- Rides on the oil in a transformer relay and turns an arm when the level falls.
- Datum: the arm's pivot. The float is centred 26 mm from it, round an eye 12 mm across that holds a brass slug 8 × 6. The arm is plastic, 7 wide and 2.4 thick, with a web on the sleeve's side that makes it about 11 wide where it enters the float, and must be gripped for good.
- It swings 22.5° above and below level, between side plates 36 mm apart.
- A fixed 6 mm sleeve crosses between the plates 11 mm from the pivot, 44.5° from the arm when the float is up.
- In one of the float's two places in the relay, a test finger 2.5 mm wide waits over it, its underside 25 mm above the pivot, and pushes it down.
- The chamber is an upright cylinder of 43 mm radius. Its axis lies at least 4 mm from the pivot, on the float's side.
- In oil at 0.82 g/cm³ it must lift at least 1.5 times the weight of itself, slug and arm end.
- 2.5 bar, 100 °C; it must never fill.
- 4,000 a year.

A hollow float can leak, so this one is solid closed-cell nitrile foam at 0.3 g/cm³, hard enough for the pressure. It is moulded round the arm's eye and the slug, and the foam keys into the shape with no glue.

The fixed sleeve and the test finger limit the diameter. With the float up, the sleeve's centre is 19.7 mm from the float's. A 30 mm float leaves 19.7 - 15 - 3 = 1.7 mm. Its top stands 26 × sin 22.5° + 15 = 24.95 mm above the pivot, so it all but touches the finger at 25 mm. A float 0.3 mm over size on the radius stops about 0.6° low, which does no harm, as its switch closes only past half the swing. Its length of 33 mm leaves 1.5 mm to each plate.

The ends are rounded at 11 mm, which avoids thin foam edges and adds room at the curved chamber wall. What remains is 19.2 cm³, lifting 15.8 g in hot oil. The foam weighs about 5.6 g, the slug 2.6 g and the arm's end 0.4 g. Lift is thus 1.8 times weight.

The part in build123d (millimetres):

```python
"""Float, drawn at the top of its swing: the pivot's axis is Z, and up is +Y."""

from math import cos, degrees, radians, sin, tan
from build123d import *

MOULD_DRAFT = 0.6
FLOAT_D, FLOAT_W, FLOAT_ROUND, FLOAT_ARM, FLOAT_SWING = 30, 33, 11, 26, 45
HOLDER_TUBE, HOLDER_STOP = (15, 25), (11, 113)  # radius, angle
HUB_D, HUB_L, HUB_BORE, WEB_T, ARM_W = 8, 34.8, 4.2, 2.4, 7
SLEEVE_D = 6
STOP_PLAY = 0.3
STOP_RIM = 2
TUBE_D, TUBE_L, TUBE_BORE = 11.5, 34, 7
MAGNET_L = 4
POCKET_D = 8.1
POCKET_Z = 12.8
WEIGHT_D, WEIGHT_L, WEIGHT_SEAT = 8, 6, 7.92  # brass in each float's middle steadies it against shock
UP = (Align.CENTER, Align.CENTER, Align.MIN)


def polar(r, angle, centre=(0, 0)):
    return centre[0] + r * cos(radians(angle)), centre[1] + r * sin(radians(angle))


FLOAT_AT = polar(FLOAT_ARM, 180 - FLOAT_SWING / 2)


def outline(*points):
    """A polygon; a point's third number rounds that corner."""
    with BuildSketch() as sketch:
        Polygon(*[p[:2] for p in points], align=None)
        for p in points:
            if len(p) == 3:
                fillet(sketch.vertices().sort_by_distance((p[0], p[1], 0))[0], p[2])
    return sketch.sketch


def turned(*points):
    """An outline of (radius, height) revolved about Z."""
    with BuildPart() as part:
        with BuildSketch(Plane.XZ):
            add(outline(*points))
        revolve(axis=Axis.Z)
    return part.part


def drafted(sketch, height, angle):
    """A sketch extruded up or down from z = 0, its sides leaning in by angle."""
    with BuildPart() as part:
        extrude(sketch, height, dir=(0, 0, 1))
        draft(part.faces().filter_by(Axis.Z, reverse=True), Plane.XY, angle if height > 0 else -angle)
    return part.part


def stop_arc(stop, swing):
    """Centre line of the slot in which a stop sleeve ends the swing both ways."""
    (r, angle), short = stop, degrees(STOP_PLAY / stop[0])
    return Edge.make_circle(r, start_angle=angle - swing + short, end_angle=angle - short)


def rocker(web, stop, swing, tube, plate=None):
    """A hub and a tube for a magnet, on a web in the parting plane."""
    (x, y), lean, mouth = polar(*tube), tan(radians(MOULD_DRAFT)), TUBE_L / 2
    with BuildPart() as part:
        with BuildSketch():
            add(web)
            SlotCenterPoint((x / 2, y / 2), (x, y), ARM_W)
            SlotArc(stop_arc(stop, swing), SLEEVE_D + 2 * (STOP_PLAY + STOP_RIM))
            SlotArc(stop_arc(stop, swing), SLEEVE_D + 2 * STOP_PLAY, mode=Mode.SUBTRACT)
        extrude(amount=WEB_T / 2)
        with BuildSketch():
            Circle(HUB_D / 2)
        extrude(amount=HUB_L / 2, taper=MOULD_DRAFT)
        with BuildSketch(), Locations((x, y)):
            Circle(TUBE_D / 2)
        extrude(amount=mouth, taper=MOULD_DRAFT)
        if plate:
            add(drafted(plate, mouth, MOULD_DRAFT))
        Cone(HUB_BORE / 2, (HUB_BORE + HUB_L * lean) / 2, HUB_L / 2, align=UP, mode=Mode.SUBTRACT)
        with Locations((x, y)):
            add(turned((0, WEB_T / 2), (TUBE_BORE / 2 - POCKET_Z * lean, WEB_T / 2), (TUBE_BORE / 2, POCKET_Z), (POCKET_D / 2, POCKET_Z),
                       (POCKET_D / 2 + MAGNET_L * lean, mouth), (0, mouth)), mode=Mode.SUBTRACT)
        mirror(about=Plane.XY)
    return part.part


def make_magnet_holder():
    with BuildSketch() as web:
        SlotCenterPoint((FLOAT_AT[0] / 2, FLOAT_AT[1] / 2), FLOAT_AT, ARM_W)
        Polygon((0, 0), polar(*HOLDER_TUBE), polar(*HOLDER_STOP), FLOAT_AT, align=None)
        with Locations(FLOAT_AT):  # eye for the counterweight; the foam keys round both
            Circle(WEIGHT_D / 2 + STOP_RIM)
            Circle(WEIGHT_SEAT / 2, mode=Mode.SUBTRACT)
    return rocker(web.sketch, HOLDER_STOP, FLOAT_SWING, HOLDER_TUBE)


def make_counterweight():
    with BuildPart() as weight:
        Cylinder(WEIGHT_D / 2, WEIGHT_L)
    return weight.part


def float_insert():
    return make_magnet_holder() + Pos(FLOAT_AT) * make_counterweight()


def float_outside():
    with BuildPart() as egg:
        with Locations(FLOAT_AT):
            Cylinder(FLOAT_D / 2, FLOAT_W)
        fillet(egg.edges().filter_by(GeomType.CIRCLE), FLOAT_ROUND)
    return egg.part


with BuildPart() as part:
    add(float_outside())
    add(float_insert(), mode=Mode.SUBTRACT)

result = part.part
```
